A soft lithium pouch cell, 50 x 30 x 8 mm, lies on the rover's floor and needs a wall round it, so that neither fingers nor screw tips can reach it. Three identical pieces stacked make that wall, 9 mm high in all, between the floor and a flat lid with a foam pad.

From the cell's centre, x left and y rear: four M2 screws pass through floor, wall and lid at (±24, ±18.5). Three wires of 2 mm leave the cell's rear edge side by side, centred at x 2. The body's sides stand at x ±29.5, and the hatch in the floor begins at y 24.5.

The cell may swell slightly and must not be pinched at its edges. Make it for 6,000 pieces a year.

With the total height fixed at 9 mm, each piece is one layer of 3 mm MDF, laser-cut. No machining in depth is needed.

The opening is 51 x 31 mm, which gives the pouch 0.5 mm all round, with 0.5 mm corner radii. Outside, the frame measures 58 x 43 mm and clears the body's sides by 0.5 mm each.

The front and rear rails are 6 mm wide because the screws pass through them. A 2.2 mm hole in the middle leaves 1.9 mm of board on each side. The short rails carry no screws and are 3.5 mm.

The three wires are about 6 mm across together, so a 7 mm gap goes right through the rear rail at x 2. That makes each piece an open C, but the four screws hold its ends once it is stacked.

CAD program (OpenSCAD, mm):

```openscad
// Cell frame.
//
// x left, y rear, z up from the frame's underside. y = 0 is the rover's middle axle, 20.5 mm behind the cell's centre.

$fn = 96;

THICK = 3;
M2_HOLE = 2.2;
CELL = [50, 30];  // 803048 pouch with its protection board
CELL_Y = -20.5;
CELL_ROOM = 0.5;
FRAME_X = 29;
FRAME_RAIL = 6;
FRAME_Y = CELL[1] / 2 + CELL_ROOM + FRAME_RAIL;
FRAME_SCREWS = [for (x = [-24, 24], side = [-1, 1]) [x, CELL_Y + side * (FRAME_Y - FRAME_RAIL / 2)]];
CELL_LEAD_X = 2;  // the notch for its three wires
CELL_LEAD_W = 7;

module rounded_rectangle(size, r) {
    offset(r = r)
        square([size[0] - 2 * r, size[1] - 2 * r], center = true);
}

module cell_box_outline() {
    difference() {
        translate([0, CELL_Y])
            rounded_rectangle([2 * FRAME_X, 2 * FRAME_Y], 2);
        for (p = FRAME_SCREWS)
            translate(p)
                circle(d = M2_HOLE);
    }
}

linear_extrude(height = THICK)
    difference() {
        cell_box_outline();
        translate([0, CELL_Y])
            rounded_rectangle([CELL[0] + 2 * CELL_ROOM, CELL[1] + 2 * CELL_ROOM], CELL_ROOM);
        translate([CELL_LEAD_X, CELL_Y + FRAME_Y])
            square([CELL_LEAD_W, 3 * FRAME_RAIL], center = true);
    }
```
